- Links a feeder platform to a fixed post in a tablet press. It slides while the platform is being levelled, and is then clamped.
- Datum: the platform's underside. The platform is 12 mm thick and has an M12 thread right through. The feeder lies flat on top of it.
- The post's top is 10 mm below the datum, with a 14 mm bore 40 mm deep.
- An M8 screw in the post presses on the part from the side, 25 mm below the datum.
- At least 3 mm of downward movement must stay free.
- It is tightened with a spanner from the side, between platform and post.
- Load: a share of 400 N; washed with the chamber.
- Make 80 a year.

Three things stack up along one axis: a thread for the platform, a grip for the spanner and a shank for the post. All come from one hexagon bar of 304 in a lathe, with nothing to mill.

The M12 thread ends 11.5 mm above the shoulder, 0.5 mm below the platform's top, so the feeder lies flat. A 9.5 mm neck under the thread lets the shoulder pull up tight.

The hexagon is 19 mm across flats and 7 mm high. In the 10 mm gap this leaves the 3 mm of movement.

The shank is 13.95 mm, a sliding fit in the bore, and reaches 45 mm down. It passes the clamp screw by 20 mm and still has 5 mm below its end.

The model, in CadQuery:

```python
"""Levelling pin."""

from math import cos, pi
import cadquery as cq

PLATFORM_H = 12
LEVELLING_PIN_D = 14
PIN_FLATS = 19
RUN = 0.05
LEAD = 1


def hexagon(flats, start, end):
    return cq.Workplane("XY", origin=(0, 0, start)).polygon(6, flats / cos(pi / 6)).extrude(end - start)


def make_levelling_pin():
    pin = (
        cq.Workplane("XY", origin=(0, 0, -45))
        .circle((LEVELLING_PIN_D - RUN) / 2)
        .extrude(45)
        .faces("<Z")
        .edges()
        .chamfer(LEAD)
    )
    neck = cq.Workplane("XY").circle(9.5 / 2).extrude(3)
    head = (
        cq.Workplane("XY", origin=(0, 0, 3))
        .circle(12 / 2)
        .extrude(PLATFORM_H - 0.5 - 3)
        .faces(">Z")
        .edges()
        .chamfer(LEAD)
    )
    return pin.union(hexagon(PIN_FLATS, -7, 0)).union(neck).union(head)


result = make_levelling_pin()
```
